Under each boot mount of an inline skate lies a 3 mm aluminium deck, weakened by a slot across it for the boot bolt. This part stiffens that deck from below. We need 400 a year, and they live in road spray.

From the middle of the deck's underside:
- The deck is 46 mm long; its legs stand 28 mm apart.
- Four M5 countersunk screws come down through the deck, 18 mm apart across and 25 mm apart lengthwise. They hold only this part.
- The boot bolt's head, 10.5 mm across and 3.3 mm high, must bear on the deck itself and slide 12 mm across.
- A tyre's crown passes 5.5 mm below the deck. Keep 2 mm clear of it.
- The part should resist the deck's bending between its legs.

Only 3.5 mm of depth is free above the tyre's clearance, so stiffness must come from the material. Stainless steel is nearly three times as stiff as aluminium and needs no coating against spray. Sheet 2.5 mm thick leaves 3.0 mm to the tyre.

The outline is 26 × 34 mm, which leaves 1 mm beside each leg. An oval opening of 22.5 × 14 mm lets the head reach the deck: 10.5 + 12 = 22.5 mm across. That leaves a 10 mm strip in front of the opening and another behind it. These two strips run from side to side and do the stiffening; the 1.75 mm webs at the opening's ends merely join them.

The profile is laser-cut, and the four M5 holes are then drilled and tapped in a jig. Their countersunk mouths keep the screw heads' cones off the plate. About 1.8 mm of full thread remains, which is short. The boot bolt doesn't pull on these screws directly, but they make the plate bend with the deck, so they need the endurance test too.

The part in OpenSCAD (millimetres):

```openscad
// Backing plate. Steel under the deck, with an oval opening for the boot bolt's head.
//
// X runs across, Y lengthwise, Z up. The lower face is on Z = 0, and the deck's underside lies on the top face, at Z = 2.5.

$fn = 96;
eps = 0.01;

// the boot's two bolts are ISO 7380 M6 button heads, 3.3 high, without washers
bolt_head_d = 10.5;
side_setting = 12;
lead_in = 0.3;  // chamfer at the mouths of the tapped holes
backing_w = 26;
backing_l = 34;
backing_t = 2.5;
backing_r = 3;
opening_l = bolt_head_d + side_setting;
opening_w = 14;
backing_pitch_x = 18;
backing_pitch_y = 25;
backing_holes = [for (p = [[-1, -1], [1, -1], [1, 1], [-1, 1]]) [p[0] * backing_pitch_x / 2, p[1] * backing_pitch_y / 2]];
backing_screw = 5;
backing_mouth = backing_screw + 2 * lead_in;  // keeps the head's cone off the backing plate

module slot(length, width) {
    hull()
        for (side = [-1, 1])
            translate([side * (length - width) / 2, 0])
                circle(d = width);
}

module backing_outline() {
    difference() {
        offset(r = backing_r)
            square([backing_w - 2 * backing_r, backing_l - 2 * backing_r], center = true);
        slot(opening_l, opening_w);
    }
}

module countersunk_hole() {
    depth = (backing_mouth - backing_screw) / 2;
    translate([0, 0, -eps])
        cylinder(d = backing_screw, h = backing_t + 2 * eps);
    translate([0, 0, backing_t - depth])
        cylinder(r1 = backing_screw / 2, r2 = backing_mouth / 2 + eps, h = depth + eps);
}

difference() {
    linear_extrude(height = backing_t)
        backing_outline();
    for (p = backing_holes)
        translate(p)
            countersunk_hole();
}
```
